Each end of a rodless cylinder's piston needs a bearing in the 32 mm bore that also holds a lip seal for the bore, 5 mm wide on a 23 mm seat, and a floating cushion seal, 17.6 mm across and 4.4 mm wide. It plugs into an 18 mm hole in the piston, is keyed there by a cross bar of 8 × 5 mm, 13 mm inside the piston's end face, and may stand out 22 mm from that face; at the end of the stroke a 10 mm tube enters it by 25 mm. A steel band 6.8 mm wide comes out of the piston on the slot side, 14.6 mm from the axis at the end face, and must be laid back on its seat at 15.6 mm. Tipping loads the bearing with 208 N, at up to 2 m/s; 10,000 are made yearly.

A greased bearing of this shape suits acetal: it slides well on aluminium and moulds in one piece. The bearing land and both seal seats are turned afterwards: the land and the bore seal's seat because they need closer sizes than the mould gives, the cushion seal's because it is an undercut, 19 mm across behind a 15.2 mm mouth.

The land is 31.7 mm across and 13.5 mm long. With the flat for the band taken off, 208 N over about 22 × 13.5 mm is 0.7 MPa. That flat is a ramp of 100 mm radius, rising from 14.4 to 15.5 mm, and it leads the band back to its seat. At 2 m/s, 0.7 MPa makes 1.4 MPa·m/s, over ten times the 0.1 MPa·m/s or so that dry acetal stands in steady running. The land therefore depends on its grease, and on full load and full speed meeting only briefly; its wear in the real working cycle must be tried before the ring is released.

The bore seal sits in a 5.8 mm groove. The cushion seal has a groove 19 mm across and 5.2 mm wide, so it can float. A 12.5 mm blind hole, 27.5 mm deep, takes the tube. The spigot is 17.8 mm by 20 mm with a slot for the key bar, and cores behind the land leave walls of about 2.4 mm.

CAD program (CadQuery, mm):

```python
"""Support ring."""

from math import radians, sqrt, tan
import cadquery as cq

BORE = 32
DRAFT = 1
INNER_W, INNER_T = 6.8, 0.25  # the steel band; its back is ground to the bore's curve and out to feather edges, so that the seals meet one unbroken face
INNER_Z = sqrt(BORE**2 - INNER_W**2) / 2  # its flat underside is a chord of the bore
BAND_R, BAND_LIFTED, BAND_SEATED = 80, 32, 66  # the bands' bends, and their places from the piston's middle
TUBE_L = 25
BODY_END = 60
VOID_D = 18
WAY_ROOF = 12
MAGNET_W = 8
MAGNET_T = 5
MAGNET_X = 47
MAGNET_PLAY = 0.2
MAGNET_SLOT_W, MAGNET_SLOT_T = MAGNET_W + MAGNET_PLAY, MAGNET_T + MAGNET_PLAY
GUIDE_T = 2.1
GUIDE_GAP = 0.05
NOSE = 82  # from the piston's middle
RING_L = NOSE - BODY_END
RING_D, RING_LAND, RING_WALL, RING_WEB, RING_NOSE_D = 31.7, 13.5, 2.4, 3, 29.5
SPIGOT_L, SPIGOT_D = 20, VOID_D - 0.2
SEAL_FLOOR_D = 23
SEAL_GROOVE_W = 5.8
MOUTH_D, MOUTH_L, CUSHION_GROOVE_D, CUSHION_GROOVE_W = 15.2, 2, 19, 5.2
SOCKET_D, SOCKET_L = 12.5, TUBE_L + 2.5
INNER_RISE = WAY_ROOF - GUIDE_T - GUIDE_GAP - INNER_T - INNER_Z


def slope(angle):
    return tan(radians(angle))


def turned(points):
    """A solid of revolution about Z from (radius, z) points."""
    return cq.Workplane("XZ").polyline(points).close().revolve(360, (0, 0, 0), (0, 1, 0))


def ring_socket():
    """The blind bore that takes the cushion tube."""
    heel, end = RING_L - MOUTH_L - CUSHION_GROOVE_W - 0.2, RING_L - SOCKET_L
    return turned([(0, RING_L), (MOUTH_D / 2 + 0.6, RING_L), (MOUTH_D / 2, RING_L - 0.6), (MOUTH_D / 2 - 0.12, heel), (SOCKET_D / 2, heel),
                   (SOCKET_D / 2 - 0.35, end + 1), (SOCKET_D / 2 - 1.3, end), (0, end)])


def ring_moulding():
    """The shoulder that bears on the piston is z = 0."""
    lean, r, spigot = slope(DRAFT), RING_D / 2, SPIGOT_D / 2
    flat = INNER_Z - 0.12
    low = flat - 0.05 + (BAND_SEATED - BODY_END) * INNER_RISE / (BAND_SEATED - BAND_LIFTED)
    groove_end = RING_LAND + SEAL_GROOVE_W
    land = [(r - 0.5, 0), (r, 1), (r, RING_LAND)]
    seal_groove = [(SEAL_FLOOR_D / 2, RING_LAND), (SEAL_FLOOR_D / 2, groove_end)]
    nose = [(RING_NOSE_D / 2, groove_end), (RING_NOSE_D / 2 - 0.05, RING_L - 1), (RING_NOSE_D / 2 - 1, RING_L)]
    body = turned([(0, 0), *land, *seal_groove, *nose, (0, RING_L)])

    # the ramp that lays the inner band back on its seat
    ramp = (
        cq.Workplane("YZ")
        .moveTo(low, 0)
        .lineTo(BORE, 0)
        .lineTo(BORE, RING_LAND)
        .lineTo(flat, RING_LAND)
        .radiusArc((low, 0), 1.25 * BAND_R)
        .close()
        .extrude(BORE, both=True)
    )

    # four cores, with ribs between them
    core_sketch = (
        cq.Sketch()
        .circle(r - RING_WALL)
        .push([(0, low - RING_WALL + 0.4 + BORE / 2)])
        .rect(BORE, BORE, mode="s")
        .reset()
        .circle(spigot, mode="s")
        .rect(BORE, 1.4, angle=45, mode="s")
        .rect(BORE, 1.4, angle=135, mode="s")
        .clean()
    )
    cores = cq.Workplane("XY").placeSketch(core_sketch).extrude(RING_LAND - RING_WEB, taper=DRAFT)

    tail, floor = spigot - SPIGOT_L * lean, RING_L - SOCKET_L - RING_WALL
    stem = turned([(0, 0), (spigot, 0), (tail, 0.8 - SPIGOT_L), (tail - 0.8, -SPIGOT_L), (tail - RING_WALL, -SPIGOT_L), (tail - RING_WALL - 0.2, floor), (0, floor)])
    magnet_slot = cq.Workplane("XY", origin=(0, 0, MAGNET_X - BODY_END)).box(BORE, MAGNET_SLOT_T, MAGNET_SLOT_W)

    return body.cut(ramp).cut(cores).union(stem).cut(ring_socket()).cut(magnet_slot)


cushion_groove = (
    cq.Workplane("XY", origin=(0, 0, RING_L - MOUTH_L))
    .circle(CUSHION_GROOVE_D / 2)
    .extrude(-CUSHION_GROOVE_W)
)

result = ring_moulding().cut(cushion_groove)
```
